Foam rollers draw the ball toward a soccer robot. Inside each foam sleeve a rigid core is needed that turns on a fixed axle.

Distances run along the axle from its flange face.
- Two ball bearings, 17 x 26 x 5 mm, at 2 to 7 and 40 to 45 mm. Their inner rings are held apart by a 33 mm spacer; the outer rings need locating too.
- Foam sleeve: bore 30 mm, from 1 to 80 mm, glued on.
- Drive piece: 25.9 mm diameter from 56 to 74 mm, with a lip from 74 mm. It enters from the free end after the bearings and drives through a 3 mm cross pin, 30 mm long, at 60 mm.
- The flange stands still; do not touch it.
- 2,000 rpm; 0.2 N m peak; now and then a ball at 8 m/s strikes the foam.
- 12 a year.

The core must carry the foam on two bearings, leave the drive piece only torque to pass on, and be slim enough for a 30 mm bore. I turn it as a tube from 6061-T6 bar, 29.9 mm outside, which leaves 0.1 mm for glue. It runs from 1 to 74 mm, so it clears the flange by 1 mm and ends at the drive piece's lip.

Both bearing seats are bored to 25.98 mm for a light press. Between them a 23.5 mm land, 33 mm long like the spacer, locates the outer rings. The wall over the seats is just under 2 mm.

Past the second seat the bore opens to 26.4 mm, so that bearing slides in freely until it reaches its seat. The drive piece fits there with 0.5 mm of play.

Two 3.1 mm holes take the cross pin. At 0.2 N m each end bears about 7 N, and the glued foam covers the holes and keeps the pin in.

CAD program (build123d, mm):

```python
"""Spindle. Its z starts at the end by the flange, 1 mm from the flange face; sizes named _AT count from a point 48 mm behind that face."""

from math import radians, sin, tan
from build123d import *

DOWEL = 3
EASE = 0.4
ROCKER_FRONT = 17
FLANGE_T = 5
FLAT_MOTOR_L = 22
AXLE_AT = ROCKER_FRONT + FLANGE_T + FLAT_MOTOR_L
AXLE_FLANGE_T = 4
AXLE_SHOULDER_L = 2
ARM_BEARING_D = 26
ARM_BEARING_W = 5
ARM_SPACER_L = 33
ARM_BEARING_AT = [AXLE_AT + AXLE_FLANGE_T + AXLE_SHOULDER_L + k * (ARM_BEARING_W + ARM_SPACER_L) for k in (0, 1)]
SLEEVE_BORE = 30
SLEEVE_AT = AXLE_AT + AXLE_FLANGE_T + 1
SPINDLE_D, SPINDLE_L, SPINDLE_LAND, SPINDLE_MOUTH = SLEEVE_BORE - 0.1, 73, 23.5, ARM_BEARING_D + 0.4
QUILL_PIN_AT = 108
POINT = 0.3  # height of a drill's point, in diameters


def bends_of(points, closed):
    """For each corner (x, y, radius) of a line: where its rounding starts, its middle and where it ends."""
    out = []
    for k, p in enumerate(points):
        here = Vector(p[0], p[1])
        if len(p) < 3 or not p[2] or not closed and k in (0, len(points) - 1):
            out.append((here, None, here))
            continue
        back, on = ((Vector(*q[:2]) - here).normalized() for q in (points[k - 1], points[(k + 1) % len(points)]))
        half = radians(back.get_angle(on)) / 2
        reach = p[2] / tan(half)
        out.append((here + back * reach, here + (back + on).normalized() * (p[2] / sin(half) - p[2]), here + on * reach))
    return out


def outline(points):
    """A face through corners (x, y) or (x, y, radius)."""
    if sum(a[0] * b[1] - a[1] * b[0] for a, b in zip(points, points[1:] + points[:1])) < 0:
        points = points[::-1]
    corners, edges = bends_of(points, True), []
    for (start, middle, end), following in zip(corners, corners[1:] + corners[:1]):
        if middle is not None:
            edges.append(Edge.make_three_point_arc(start, middle, end))
        if (following[0] - end).length > 1e-6:
            edges.append(Edge.make_line(end, following[0]))
    return Face(Wire(edges))


def spun(points):
    """The half section (radius, z) of a round piece, ready to revolve about z."""
    return Plane.XZ * outline(points)


def facing(at, way, x_dir=None):
    """A place whose z points along way."""
    return Plane(origin=at, x_dir=x_dir, z_dir=way).location


def plain(at, along, d, depth):
    return {"at": tuple(at), "along": tuple(along), "d": d, "depth": depth}


def drilling(holes):
    """What a table of holes takes away."""
    cuts = []
    for h in holes:
        r = h.get("ream", h["d"]) / 2
        mouth = h.get("tap", 2 * r) / 2
        side = [(h["countersink"] / 2, 0), (mouth, h["countersink"] / 2 - mouth)] if "countersink" in h else [(mouth, 0)]
        if "tap" in h:
            side += [(mouth, h["tap_depth"]), (r, h["tap_depth"])]
        shape = spun([(0, 0), *side, (r, h["depth"]), (0, h["depth"] + 2 * r * POINT)])
        cuts.append(Solid.revolve(shape, 360, Axis.Z).moved(facing(h["at"], h["along"])))
    return cuts


SIDES = (-1, 1)  # the two ends of the cross pin
SPINDLE_SEAT, LAND_ENDS = ARM_BEARING_D - 0.02, (ARM_BEARING_AT[0] + ARM_BEARING_W - SLEEVE_AT, ARM_BEARING_AT[1] - SLEEVE_AT)  # N7
SPINDLE_SECTION = [
    (SPINDLE_SEAT / 2 + EASE, 0), (SPINDLE_D / 2, 0), (SPINDLE_D / 2, SPINDLE_L), (SPINDLE_MOUTH / 2 + EASE, SPINDLE_L), (SPINDLE_MOUTH / 2, SPINDLE_L - EASE), (SPINDLE_MOUTH / 2, LAND_ENDS[1] + ARM_BEARING_W + 2),
    (SPINDLE_SEAT / 2, LAND_ENDS[1] + ARM_BEARING_W + 1), (SPINDLE_SEAT / 2, LAND_ENDS[1]), (SPINDLE_LAND / 2, LAND_ENDS[1]), (SPINDLE_LAND / 2, LAND_ENDS[0]), (SPINDLE_SEAT / 2, LAND_ENDS[0]), (SPINDLE_SEAT / 2, EASE)]
SPINDLE_HOLES = [plain((s * SPINDLE_D / 2, 0, QUILL_PIN_AT - SLEEVE_AT), (-s, 0, 0), DOWEL + 0.1, 3) for s in SIDES]

with BuildPart() as spindle:
    revolve(spun(SPINDLE_SECTION), Axis.Z)
    add(drilling(SPINDLE_HOLES), mode=Mode.SUBTRACT)

result = spindle.part
```
